- Holds an earth bar and a neutral bar in an electrical box and insulates them from each other and from its earthed steel back.
- Datum: the carrier's middle on the back's inner face.
- Each bar is brass, 138 x 10 x 15 mm high, centred at x = ±74 mm, with a 3.4 mm hole 4 mm from each end.
- Wires enter across the bars, 6 mm above their underside.
- Incoming cables pass from 41 mm in front of the back; the bars stay behind that.
- Two M4 studs at x = ±155 stand 11 mm out of the back.
- Devices begin 50 mm below the centre line; keep 35 mm free for wiring.
- Bare metal at different potentials: at least 3 mm apart. Must self-extinguish.
- Load: a screwdriver pressing on the terminals.
- 50,000 a year.

Bars 15 mm high must end within 41 mm of the back, so the deck is put at 25 mm. That is far more than the 3 mm of insulation asked for, and brings the terminals forward to the wires.

The carrier is moulded in flame-retardant PA6 with 30 % glass, stiff enough to take the screwdriver's push. It is a hollow beam, 296 x 18 mm, with 2 mm walls, open at its foot so that one core forms it. At 18 mm it leaves 41 mm to the devices.

The bars are held by 2.9 mm tapping screws in 2.5 mm holes, through 6 mm bosses under the deck. A barrier 19 mm high stands between the bars and one beyond each outer end; they overtop the bars by 4 mm. A 2 mm foot runs out at both ends to 3 mm bosses over the studs.

The model, in FreeCAD:

```python
"""Bar carrier."""

import math

import FreeCAD as App
import Part
from FreeCAD import Vector

DRAFT = 1
BAR_L = 138
BAR_H = 15
BAR_X = 74
BAR_FIX_X = [4 - BAR_L / 2, BAR_L / 2 - 4]
CARRIER_L, CARRIER_W, CARRIER_H, CARRIER_WALL, CARRIER_STUD_X, CARRIER_FOOT = 296, 18, 25, 2, 155, 3
SIDES = (-1, 1)
Z_AXIS = Vector(0, 0, 1)


def wedge(length, width, height, top_length, top_width):
    """A centred block from z = 0 to height, with its own size at the top."""
    x, y, top_x, top_y = length / 2, width / 2, top_length / 2, top_width / 2
    block = Part.makeWedge(-x, 0, -y, -top_y, -top_x, x, height, y, top_y, top_x)
    return block.rotated(Vector(), Vector(1, 0, 0), 90)


def pad(length, width, radius, height):
    """A drafted block with round corners that starts at z = 0."""
    inset = height * math.tan(math.radians(DRAFT))
    core_l, core_w = length - 2 * radius, width - 2 * radius
    along = wedge(core_l, width, height, core_l, width - 2 * inset)
    across = wedge(length, core_w, height, length - 2 * inset, core_w)
    corner = Part.makeCone(radius, radius - inset, height, Vector(), Z_AXIS, 90)
    corners = [
        corner.rotated(Vector(), Z_AXIS, 90 * i).translated(Vector(sx * core_l / 2, sy * core_w / 2, 0))
        for i, (sx, sy) in enumerate([(1, 1), (-1, 1), (-1, -1), (1, -1)])
    ]
    return along.multiFuse([across] + corners).removeSplitter()


def cones(points, z, r_bottom, r_top, height):
    """Upright cones that start at z, one at each point."""
    return [Part.makeCone(r_bottom, r_top, height, Vector(x, y, z)) for x, y in points]


BAR_FIXINGS = [(s * BAR_X + x, 0) for s in SIDES for x in BAR_FIX_X]
STUDS = [(s * CARRIER_STUD_X, 0) for s in SIDES]

deck = CARRIER_H - CARRIER_WALL
carrier = (
    pad(CARRIER_L, CARRIER_W, 3, CARRIER_H)
    .fuse(pad(2 * CARRIER_STUD_X + 14, CARRIER_W - 4, 6, CARRIER_WALL))
    .cut(pad(CARRIER_L - 2 * CARRIER_WALL, CARRIER_W - 2 * CARRIER_WALL, 1, deck))
)

# Barriers between and beside the bars
barrier_h = BAR_H + 4
barrier_inset = barrier_h * math.tan(math.radians(DRAFT))
barrier = wedge(
    CARRIER_WALL,
    CARRIER_W - 4,
    barrier_h,
    CARRIER_WALL - 2 * barrier_inset,
    CARRIER_W - 4 - 2 * barrier_inset,
)
barriers = [
    barrier.translated(Vector(x, 0, CARRIER_H))
    for x in (-2 * BAR_X + 2.5, 0, 2 * BAR_X - 2.5)
]

bosses = cones(BAR_FIXINGS, deck - 8, 3, 3.2, 8)
feet = cones(STUDS, 0, 5.5, 5.4, CARRIER_FOOT)
carrier = carrier.multiFuse(barriers + bosses + feet).removeSplitter()

# Fixing holes run both ways from the deck
fixing_holes = [
    Part.makeCylinder(1.25, 10, Vector(x, y, deck), Vector(0, 0, s))
    for x, y in BAR_FIXINGS
    for s in SIDES
]
stud_holes = cones(STUDS, 0, 2.6, 2.5, CARRIER_FOOT)
carrier = carrier.cut(fixing_holes + stud_holes)

result = carrier
Part.show(result)
```
